- This part holds a safety laser scanner inside the rear skirt of a driverless truck.
- Datum: the scanner's axis, at its underside. Inward means away from the skirt.
- Scanner: 90 mm in diameter, 188 high, 1.2 kg. Two M6 threads, 14 deep, in its underside, 22 inward of the axis and 14 to either side.
- Skirt: 20 mm steel, its inner face 13 outward of the axis. From 3 mm left of the axis, the face curves inward at a radius of 160.
- The skirt's window for the scanner begins level with the scanner's underside. The part must not rise into it.
- Load: a knock of 200 N at the scanner's top. The scanner must not lose its aim.
- Indoor use, with dust and vibration. 120 a year.

A knock of 200 N at 188 mm puts 38 N m into the joint with the skirt. A plate 66 mm wide and 8 thick, less its two screw holes, has a section modulus of 563 mm³, so it sees 67 MPa and springs back.

The part is therefore one flat piece of S355, laser-cut and welded to the skirt's inner face. Its outer edge follows that face, straight and then curved at 160, so the weld has no gap to fill. Its top lies level with the window's lower edge and leaves the view free. No bead can stand on that top, where the scanner sits, and the square edge drawn here leaves only a fillet underneath. That misses the need: a knock from the rear bends the fillet open at its root, which a single fillet must not carry, whatever its throat. The upper outer edge must be bevelled at 45 degrees, 5 mm deep, and its weld ground flush before the scanner goes on; a fillet with a throat of 3 mm runs underneath. With 3 mm of each weld counted over the full 66, and 6 mm between the two, the knock puts 6.3 kN on 198 mm², or 32 MPa, and the joint springs back.

It reaches 34 mm inward of the axis, 12 past the screws' centres. The scanner overhangs it, which does no harm, as both screws are near the inner edge and the skirt is close behind. Two 6.6 mm holes take the M6 screws from below, so the scanner can be changed through the skirt's window.

The part in CadQuery (millimetres):

```python
"""Scanner shelf.

The origin is the middle of the skirt's outer face, level with the shelf's underside; x runs to the right, y inward, z up.
The scanner's axis stands at SCANNER_AT, and its underside at z = 8.
"""

import math
import cadquery as cq

HALF = 545
CORNER = 180
HEAVY = 20
WALL = 8
SCANNER_AT = (-362, 33)
SCANNER_HOLES = [(-14, 22), (14, 22)]
CLEAR = {3: 3.4, 4: 4.5, 5: 5.5, 6: 6.6, 8: 9, 10: 11, 12: 13.5, 14: 15.5, 16: 17.5}


def shifted(points, by):
    return [(x + by[0], y + by[1]) for x, y in points]


(left, _), (right, back) = shifted([(-33, -15), (33, 34)], SCANNER_AT)

# The front edge follows the skirt's inner face into its rounded corner.
bend_x = -HALF + CORNER
left_front = CORNER - math.sqrt((CORNER - HEAVY) ** 2 - (left - bend_x) ** 2)

result = (
    cq.Workplane("XY")
    .moveTo(right, back)
    .lineTo(right, HEAVY)
    .lineTo(bend_x, HEAVY)
    .tangentArcPoint((left, left_front), relative=False)
    .lineTo(left, back)
    .close()
    .pushPoints(shifted(SCANNER_HOLES, SCANNER_AT))
    .circle(CLEAR[6] / 2)
    .extrude(WALL)
)
```
